Two of these carry the cross shaft of a hand-worked switch on its sheet-steel tray. The shaft is 15 mm thick and its axis runs 16 mm above the tray's surface; it turns less than 60° at a time, by hand. A washer of 21 mm diameter on the shaft bears against one face. Driving the blades home lifts the part off the tray with up to 1.5 kN, and a stuck blade presses it down with 2.3 kN. Nuts for M5 screws can be set in the tray wherever they suit, but the screwdriver must reach them from above with the shaft in place. Along the tray, square to the shaft, insulators leave 66 mm free: 22.5 mm on one side of the shaft's axis and 43.5 mm on the other. The yearly need is 6,000.

The stuck blade decides the strength. The part is an angle of 3 mm sheet, blanked and bent, with an upright that bears the shaft and a foot with two M5 screws. The lift acts about 8 mm from the washers' near edge, where the foot is 36.6 mm wide: 1,500 × 8 / (36.6 × 9/6) = 219 MPa. The stuck blade's load acts 4.5 mm outside the line where the bend meets the tray, and there the part is only 24 mm wide: 2,300 × 4.5 / (24 × 9/6) = 288 MPa. Mild steel S235 would yield, so I take S355, which keeps about a fifth in hand.

The screws are 27 mm apart, 13.5 mm to each side of the shaft, which leaves 6 mm beside it for the driver. That asks for a foot 42 mm wide; the upright needs only 24 mm, rounded over the bearing.

The shaft runs in a plain 15.25 mm hole. At 2.3 kN the pressure is 2,300 / (15 × 3) = 51 MPa, fine for slow hand movement. The hole is drilled after the bend, so its height doesn't depend on the bend. Zinc protects the whole.

The model, in OpenSCAD:

```openscad
// Bracket.

$fn = 96;

STEEL_T = 3;
FIX_HOLE = 5.5;
BASE_H = 14;
SHAFT = [78, 30];
SHAFT_HOLE = 15.25;
BRACKET_W = 42;
BRACKET_NECK = 24;
BRACKET_SPLAY = 11;
BRACKET_FOOT = 23;
BRACKET_SCREW = 15.5;
BRACKET_PITCH = 27;
BRACKET_H = SHAFT.y - BASE_H;

eps = 0.01;

function arc(centre, r, angles) = [for (a = angles) centre + r * [cos(a), sin(a)]];

// Edge view of a strip that is bent up from the foot.
module bent_section(height, thickness, radius) {
    outer = radius + thickness;
    centre = [outer, outer];
    polygon(concat(
        arc(centre, outer, [180:3:270]),
        [[outer + eps, 0], [outer + eps, thickness]],   // runs into the foot
        arc(centre, radius, [270:-3:180]),
        [[thickness, height], [0, height]]
    ));
}

module bracket_foot() {
    neck = 2 * STEEL_T;
    difference() {
        // Only the splayed corners are round, those at the neck stay sharp.
        hull() {
            offset(r = STEEL_T) offset(delta = -STEEL_T)
                polygon([
                    [neck, -BRACKET_NECK / 2],
                    [BRACKET_SPLAY, -BRACKET_W / 2],
                    [BRACKET_FOOT, -BRACKET_W / 2],
                    [BRACKET_FOOT, BRACKET_W / 2],
                    [BRACKET_SPLAY, BRACKET_W / 2],
                    [neck, BRACKET_NECK / 2]
                ]);
            translate([neck, -BRACKET_NECK / 2])
                square([eps, BRACKET_NECK]);
        }
        for (y = [-1, 1] * BRACKET_PITCH / 2)
            translate([BRACKET_SCREW, y])
                circle(d = FIX_HOLE);
    }
}

// Round top of the upright, centred on the shaft.
module bracket_top() {
    intersection() {
        circle(d = BRACKET_NECK);
        translate([-BRACKET_NECK / 2, -eps])
            square(BRACKET_NECK);
    }
}

module bracket() {
    difference() {
        union() {
            linear_extrude(STEEL_T)
                bracket_foot();
            rotate([90, 0, 0])
                linear_extrude(BRACKET_NECK, center = true)
                    bent_section(BRACKET_H, STEEL_T, STEEL_T);
            translate([0, 0, BRACKET_H])
                rotate([90, 0, 90])
                    linear_extrude(STEEL_T)
                        bracket_top();
        }
        translate([-eps, 0, BRACKET_H])
            rotate([0, 90, 0])
                cylinder(d = SHAFT_HOLE, h = STEEL_T + 2 * eps);
    }
}

bracket();
```
